- Two ailerons meet end to end on each wing of a drone. This bracket carries both at that point.
- Datum: the hinge line.
- A steel pin, 3 mm across and 50 long, lies on that line. Each aileron takes up 9 mm of it: a 0.4 mm gap beside the bracket, and 8.6 mm to turn on.
- Ahead stands a 4 mm plywood web with its rear face 20 mm from the hinge line. It may be slotted.
- The ailerons have round noses of 14.3 mm radius about the pin. They may be cut away over up to 40 mm of span.
- Travel: ±20° each, independently.
- Worst load: both servos stalled. 6 N m on a 28 mm arm is 214 N per pushrod, half of it from each aileron: 214 N in all.
- Outdoors, sun and rain. Two per aircraft, 80 a year.

Since each aileron needs 9 mm of a 50 mm pin, 32 mm is left for the bracket, and I use all of it to keep the pin from tilting. The pin is bonded in a 3.1 mm bore. It presses on the nylon with 214 / (3 × 32) = 2.2 MPa on average, but harder at the mouths of the bore, since the ailerons pull at its ends and it bends. Taken as a beam on an elastic bed (0.15 per mm for this pin in nylon), with 107 N acting 4.7 mm outside each mouth, it presses there with 2 × 107 × 0.15 × (1 + 0.15 × 4.7) / 3 = 18 MPa, whether the two ailerons pull the same way or opposite ways. Sintered nylon yields at about 45 MPa, so it is enough. The piece weighs about 25 g; aluminium would make it about 66. Sintering needs no tool.

The knuckle is round, 14.0 mm in radius. It fills the gap in the ailerons' noses almost flush, and lets them swing past at any angle.

A neck 16.8 mm deep runs forward and ends in a shoulder on the web, which sets the distance to the hinge line. From there a 5 mm tenon, as wide as the bracket, passes through the web and 3 mm beyond, where it is bonded.

The model, in FreeCAD:

```python
"""Wing middle hinge."""

import math
import FreeCAD as App
import Part
from FreeCAD import Vector


class WING:
    """A tapered wing or tail panel."""
    thick = 0.14  # in chords
    camber = 0.02
    le = 1196  # leading and trailing edge at x = 0, and their slopes
    le_slope = 0.027
    te = 1770
    te_slope = -0.058
    hinges = (1470, 2065, 2660)  # three stations for two control surfaces
    web = 20  # how far its web stands ahead of the hinge line


BOND = 0.05  # a bond line
HINGE_CHORD = 0.75
MID_HINGE_T = 32
WEB_T = 4
TENON = 5
PIN_D = 3


def foil_height(panel, t, face):
    """A four-digit NACA section: the height of its upper (1) or lower (-1) face at chord fraction t, in chords."""
    half = 5 * panel.thick * (0.2969 * t ** 0.5 - 0.126 * t - 0.3516 * t ** 2 + 0.2843 * t ** 3 - 0.1036 * t ** 4)
    return face * half + 4 * panel.camber * t * (1 - t)


def edges_at(panel, x):
    return panel.le + panel.le_slope * x, panel.te + panel.te_slope * x


def nose_radius(panel, x):
    le, te = edges_at(panel, x)
    return (te - le) * (foil_height(panel, HINGE_CHORD, 1) - foil_height(panel, HINGE_CHORD, 0)) - 0.2


def hinge_size(panel):
    return round(nose_radius(panel, panel.hinges[1]) - 0.3, 1), MID_HINGE_T


def make_hinge(panel):
    """A knuckle with a shoulder on the web, and a tenon bonded through it."""
    (r, thickness), web = hinge_size(panel), panel.web
    neck = max(0.6 * r, TENON / 2 + 2)
    x = -thickness / 2
    shoulder = -(web - BOND)
    tip = -(web + WEB_T + 3)
    tangent_y = -math.sqrt(r ** 2 - neck ** 2)  # where the neck meets the knuckle

    points = [Vector(x, y, z) for y, z in (
        (tangent_y, neck),
        (shoulder, neck),
        (shoulder, TENON / 2),
        (tip, TENON / 2),
        (tip, -TENON / 2),
        (shoulder, -TENON / 2),
        (shoulder, -neck),
        (tangent_y, -neck),
    )]
    knuckle = Part.Arc(points[-1], Vector(x, r, 0), points[0]).toShape()
    outline = Part.Wire(Part.makePolygon(points).Edges + [knuckle])
    body = Part.Face(outline).extrude(Vector(thickness, 0, 0))

    pin = Part.makeCylinder((PIN_D + 2 * BOND) / 2, thickness + 2, Vector(x - 1, 0, 0), Vector(1, 0, 0))
    return body.cut(pin)


result = make_hinge(WING)
Part.show(result)
```
